- Floor of a quadcopter's body. Datum: its centre, nose toward −y, mm.
- Four arm clamps above, 90 out on the diagonals: M4 at ±13 along, ±25.5 across.
- Leg sockets below: M4 at (±79, ±66) and (±97, ±66); their tops, 24 wide, reach x = ±130.
- Four leg doublers, 5 mm 7075, between clamps and plate: each takes a clamp's four screws and a leg's two.
- Battery box: M4 clinch nuts at (±75, ±100).
- Camera dampers, 10 across, M3: (0, −172), (0, −198), (±57, −198).
- Shell above, an octagon 238 × 326, slanted sides 143 from centre: M3-size screws at (±106, ±28), (±44, ±146).
- Battery socket at (0, 145): body 45.4 × 20, M3 at x = ±28.
- A 12 mm payload connector passes at (−96, 0), a camera cable at (18, −120).
- Hard landing: 656 N on one side's two legs.
- Rain. 300 a year.

Nearly everything on this plate is a hole pattern that must agree with another, so I cut it in one go by laser from 3 mm 6061 and anodise it. No bends means no bend tolerance between arms and legs.

The outline follows the shell's octagon and departs from it twice. Ears 26 mm wide reach x = ±131 to back the leg sockets' tops fully. A nose 132 mm wide runs to y = −206, 8 mm past the front dampers' centres.

The plate can't take the hard landing alone. Each leg brings 328 N, 198 mm outboard of its inner screw: 64.9 N m there, if the braces between the legs give no help. Even spread over all 101 mm of plate between a side window and the slanted edge, that is 429 MPa, and 6061-T6 yields at about 276. So the leg doublers carry this moment from the legs' screws to the clamps'. On the same line a doubler is 44 mm wide, less the screw's hole: 354 MPa if it bears the whole moment, and 7075-T6 yields at about 500.

Two of the windows work as passages. The 64 × 62 mm one lets the camera cable down, and the left one of two 44 mm squares clears the payload connector. A 66 mm square in the middle, turned by 45 degrees, only saves weight. The battery socket's opening is 46.4 × 21 mm, 0.5 mm clear all round. Clinch holes are 5.4 mm, M4 holes 4.5 mm and M3 holes 3.4 mm.

The model, in build123d:

```python
"""Lower plate. Floor of the centre frame, with ears for the legs and a nose for the camera."""

import math
from build123d import *

def sin(degrees):
    return math.sin(math.radians(degrees))


def cos(degrees):
    return math.cos(math.radians(degrees))


def corners(x, y):
    return [(x, y), (-x, y), (-x, -y), (x, -y)]


CLEAR = {3: 3.4, 4: 4.5, 5: 5.5, 6: 6.6}
CLINCH_HOLE = {3: 4.2, 4: 5.4}
ARM_Z = 508
ARM_ANGLES = (45, 135, 225, 315)
FLOOR_Z, LOWER_T = -38, 3
BELLY_Z = FLOOR_Z - LOWER_T
CLAMP_R = 90
CLAMP_W = 60
CLAMP_POST = 9
CLAMP_BOLTS = corners(13, (CLAMP_W - CLAMP_POST) / 2)
POST_AT = corners(75, 100)
SOCKET_Y = 145
SOCKET_BODY = (44, 20)
SOCKET_SCREW = 28
SOCKET_BARB = 0.7
SHELL_FOOT = (119, 163, 143)
SHELL_SCREWS = corners(106, 28) + corners(44, 146)
SKID_X = 277
SKID_Z = 15
SPLAY = 19.5
STRUT_Y = 66
LEG_L = (ARM_Z + BELLY_Z - SKID_Z) / cos(SPLAY)
LEG_TOP_X = SKID_X - LEG_L * sin(SPLAY)
COLLAR_D = 25
LEG_SCREWS = (20, 38)
NOSE_W, NOSE_Y = 132, -206
NOSE_DAMPERS = [(-57, -198), (0, -198), (57, -198), (0, -172)]


def octagon(plan, inset=0.0):
    w, l, s = plan[0] - inset, plan[1] - inset, (plan[2] - inset) * math.sqrt(2)
    return [(w, w - s), (w, s - w), (s - l, l), (l - s, l), (-w, s - w), (-w, w - s), (l - s, -l), (s - l, -l)]


def on_arms(points):
    """Points along and across an arm, on all four."""
    return [(x * cos(a) - y * sin(a), x * sin(a) + y * cos(a)) for a in ARM_ANGLES for x, y in points]


CLAMP_HOLES = on_arms([(CLAMP_R + x, y) for x, y in CLAMP_BOLTS])
LEG_HOLES = [p for back in LEG_SCREWS for p in corners(LEG_TOP_X - back, STRUT_Y)]
SOCKET_HOLES = [(side * SOCKET_SCREW, SOCKET_Y) for side in (1, -1)]

with BuildPart() as plate:
    with BuildSketch() as plan:
        Polygon(*octagon(SHELL_FOOT), align=None)
        Rectangle(NOSE_W, -NOSE_Y, align=(Align.CENTER, Align.MAX))
        with Locations((0, STRUT_Y), (0, -STRUT_Y)):
            Rectangle(2 * LEG_TOP_X + COLLAR_D + 3, COLLAR_D + 1)
        fillet(plan.vertices(), 2.5)
        with Locations(CLAMP_HOLES + LEG_HOLES):
            Circle(CLEAR[4] / 2, mode=Mode.SUBTRACT)
        with Locations(POST_AT):
            Circle(CLINCH_HOLE[4] / 2, mode=Mode.SUBTRACT)
        with Locations(SHELL_SCREWS + NOSE_DAMPERS + SOCKET_HOLES):
            Circle(CLEAR[3] / 2, mode=Mode.SUBTRACT)
        with Locations((0, SOCKET_Y)):
            RectangleRounded(SOCKET_BODY[0] + 2 * SOCKET_BARB + 1, SOCKET_BODY[1] + 1, 2.5, mode=Mode.SUBTRACT)
        RectangleRounded(66, 66, 14, rotation=45, mode=Mode.SUBTRACT)  # lightening windows
        with Locations((0, -106)):
            RectangleRounded(64, 62, 12, mode=Mode.SUBTRACT)
        with Locations((84, 0), (-84, 0)):
            RectangleRounded(44, 44, 10, mode=Mode.SUBTRACT)
    extrude(amount=LOWER_T)

result = plate.part
```
